- Takes cooling water through the drum wall of a generator's oil bath, and bears the pull of the station's pipes. 50 a year, 25 years.
- Heights from the stator frame's top; sideways from the boss's middle.
- Drum: radii 527 to 542, oil inside up to 255.
- Cooler header: flat joint at radius 390. Two 25 ports at 36 each side, height 132; two 8 drains below them at 101; two M12 threads on the middle at 113 and 151. O-rings ring each port and drain. An oblong one, groove 130 x 74 outside, encloses all at height 126.
- Any weep between the seals must show outside, and the cooler must drain with its pipes on.
- Pipes: two of 33.7, from radius 548 at 36 each side, splayed 20° outward; their flanges are 115 across.
- Room: 185 wide between ribs, heights 85 to 178.
- Water: 80 L/min, 2 bar, 25 °C.

Water, drains, screws and leak warning all have to cross one oil-tight wall, so they share a single block that is welded into the drum. The pipes then pull on the drum and not on the cooler. Water runs in it for 25 years, hence 304 stainless.

The inner face is 140 x 80. That leaves land of 5 at the sides and 3 above and below the oblong seal. It is milled after welding, because the joint must be flat.

The block is 170 long and ends 18 outside the drum. Two 13.5 holes run right through, so the header is drawn up from outside. An 8 hole between them opens inside the oblong seal: oil or water that passes a ring runs out here and does not mix.

The 25 ports carry 80 L/min at 2.7 m/s. Their 34 sockets slant by 20°, since flanges of 115 would collide on parallel pipes 72 apart. The drains end in M10 x 1 threads for plugs.

The model, in build123d:

```python
"""Water boss. Welded through the drum, it takes the pull of the station's pipes. What passes an O-ring on its inner face runs out of the tell-tale.
The origin lies between the ports on the inner face, at radius 390 and height 132; x points outward and z up."""

from build123d import *

CLEAR = {4: 4.5, 5: 5.5, 6: 6.6, 8: 9, 10: 11, 12: 13.5, 16: 17.5}
PORT_D, PORT_Y, PORT_Z = 25, 36, 132
FLUSH_D = 8
FLUSH_Z = 101
FLUSH_THREAD = 10
FLUSH_THREAD_L = 12
HEADER_SCREW_Z = 19
TELLTALE_D = 8
BOSS_L, BOSS_W, BOSS_H, BOSS_DROP, BOSS_SOCKET = 170, 140, 80, 6, 12  # its middle lies that far under the ports
WATER_L = 125
WATER_SPLAY = 20
WATER_FLANGE_BORE = 34
BOTH = (-1, 1)
UP = (Align.CENTER, Align.CENTER, Align.MIN)


def upright(angle, r=0, z=0, side=0):
    """A place with x pointing outward and z up."""
    return Rot(0, 0, angle) * Pos(r, side, z)


def outward(angle, r=0, z=0, side=0):
    """A place with z pointing outward and y up."""
    return upright(angle, r, z, side) * Plane.YZ.location


def water_way(side, along=0):
    """A place on a water pipe's axis, from between the ports on the boss's inner face."""
    return Pos(BOSS_L - BOSS_SOCKET, side * PORT_Y) * outward(side * WATER_SPLAY, along)


def flush_places(along):
    """Places on the axes of the cooler's two drains, from the boss's inner face."""
    return [outward(0, along, FLUSH_Z - PORT_Z, side * PORT_Y) for side in BOTH]


with BuildPart() as boss:
    with Locations((0, 0, -BOSS_DROP)):
        Box(BOSS_L, BOSS_W, BOSS_H, align=(Align.MIN, Align.CENTER, Align.CENTER))
    with Locations(*flush_places(BOSS_L)):  # the cooler is drained and its silt flushed out here, with the pipes on
        CounterBoreHole(FLUSH_D / 2, FLUSH_THREAD / 2, FLUSH_THREAD_L)
    with Locations(outward(0)):
        Hole(TELLTALE_D / 2)
        with GridLocations(2 * PORT_Y, 0, 2, 1):
            Hole(PORT_D / 2)
        with GridLocations(0, 2 * HEADER_SCREW_Z, 1, 2):
            Hole(CLEAR[12] / 2)
    with Locations(*[water_way(side) for side in BOTH]):
        Cylinder(WATER_FLANGE_BORE / 2, WATER_L, align=UP, mode=Mode.SUBTRACT)

result = boss.part
```
